Busbars are bolted to the aluminium terminals of a 1,250 A breaker, and come off again for service. The bolts need durable threads behind the terminal, where no spanner reaches. Sizes are from the middle of the bolt pattern.

- Four M12 bolts at 44.45 each way. They reach at least 14 beyond the surface on which the part lies.
- An M8 screw in the middle, put in from the front. It reaches at least 13 beyond that surface.
- That surface is the terminal's back, or on half of the terminals a copper link 75 wide, which must be pressed flat on it.
- The part must stay in place while the busbar is off.
- Busbar weight: up to 250 N a terminal.
- Room: 77 wide, and 38 below the middle.
- Indoors. Six per breaker, 6,000 a year.

One steel plate replaces four loose nuts that nobody could hold. It is laser-cut from 12.7 S235 and zinc plated. All five holes are drilled and tapped in one jig, so the pattern fits the terminal's.

The thickness gives the M12 bolts slightly more than one diameter of thread, and they reach right through it. Threads cut in the aluminium would wear each time the busbar came off.

At 70 square it leaves 6.8 of steel outside the M12 threads. It also covers most of the copper link and presses that over its whole bolt pattern. In the room given, 3.5 stays free at each side and 3 below, enough to drop it in.

The middle hole is tapped M8. Its screw holds plate and link on the terminal while the four bolts are out.

The part in CadQuery (millimetres):

```python
"""Nut plate. Gives the terminal bolts steel threads, and presses the flexible link on its pad. The middle screw keeps it there while they are out."""

import cadquery as cq

TERMINAL_PITCH = 44.45
NUT_PLATE, NUT_PLATE_T = 70, 12.7

result = (
    cq.Workplane("XY")
    .rect(NUT_PLATE, NUT_PLATE)
    .extrude(NUT_PLATE_T)
    .edges("|Z")
    .fillet(10)
    .faces(">Z")
    .workplane(origin=(0, 0, NUT_PLATE_T))
    .rarray(TERMINAL_PITCH, TERMINAL_PITCH, 2, 2)
    .hole(12)
    .faces(">Z")
    .workplane(origin=(0, 0, NUT_PLATE_T))
    .hole(8)
)
```
